Design the rim that joins a bought press-on tyre to the wheel gearbox of a driverless forklift. The tyre is 250 mm in diameter and 100 wide, on a steel band with a bore of 170 that wants 0.25 of interference. The gearbox has a flat flange of 110 with a spigot 39.9 across and 10 long, and five M12 threads, 17.5 deep, on an 84 circle. The tyre's middle must lie 50 from the flange's face, under the steering axis. The wheel carries up to 10 kN and drives with up to 280 N m. The 20 N m brake on the motor acts through the gearbox's 26:1, so it brakes the wheel with up to 520 N m. Screws go in from the side away from the gearbox. 30 a year.

Thirty rims a year don't pay for a casting, so I turn each from S355. With the tyre's middle 50 from the flange, a 100 wide rim starts exactly at the flange's face. That makes it a cup: a 15 mm web against the gearbox and a 15 mm wall under the full width of the tyre.

The outside is 170.25, for the interference, with 1 mm chamfers to start the band. The web's 40 mm bore centres on the spigot, so the screws only clamp. Five holes of 13.5 take M12 x 30 screws, which reach 15 into the flange. Braking loads them most: at 520 N m each has to hold 520 / (0.042 x 5) = 2.5 kN by friction. The spigot has 0.1 of play, so friction carries the wheel's 10 kN too, another 2 kN a screw. That makes 4.5 kN at worst. An M12 of class 8.8, tightened to 40 kN, holds 6 kN at a friction of 0.15, so the faces that meet at the flange stay bare and dry. The cup is open to 140 inside, so a key reaches every head.

CAD program (CadQuery, mm):

```python
"""Drive rim."""

from math import cos, pi, sin
import cadquery as cq

WHEEL_W = 100
RIM_D = 170
TYRE_FIT = 0.25
WHEEL_SCREWS = [(42 * cos(k * 2 * pi / 5), 42 * sin(k * 2 * pi / 5)) for k in range(5)]

d = RIM_D + TYRE_FIT
# corners (diameter, z)
profile = [(42, 0), (d - 2, 0), (d, 1), (d, WHEEL_W - 1), (d - 2, WHEEL_W), (142, WHEEL_W), (140, WHEEL_W - 1), (140, 15), (40, 15), (40, 1)]

result = (
    cq.Workplane("XZ")
    .polyline([(diameter / 2, z) for diameter, z in profile])
    .close()
    .revolve(360, (0, 0), (0, 1))
    .cut(cq.Workplane("XY").pushPoints(WHEEL_SCREWS).circle(13.5 / 2).extrude(15))
)
```
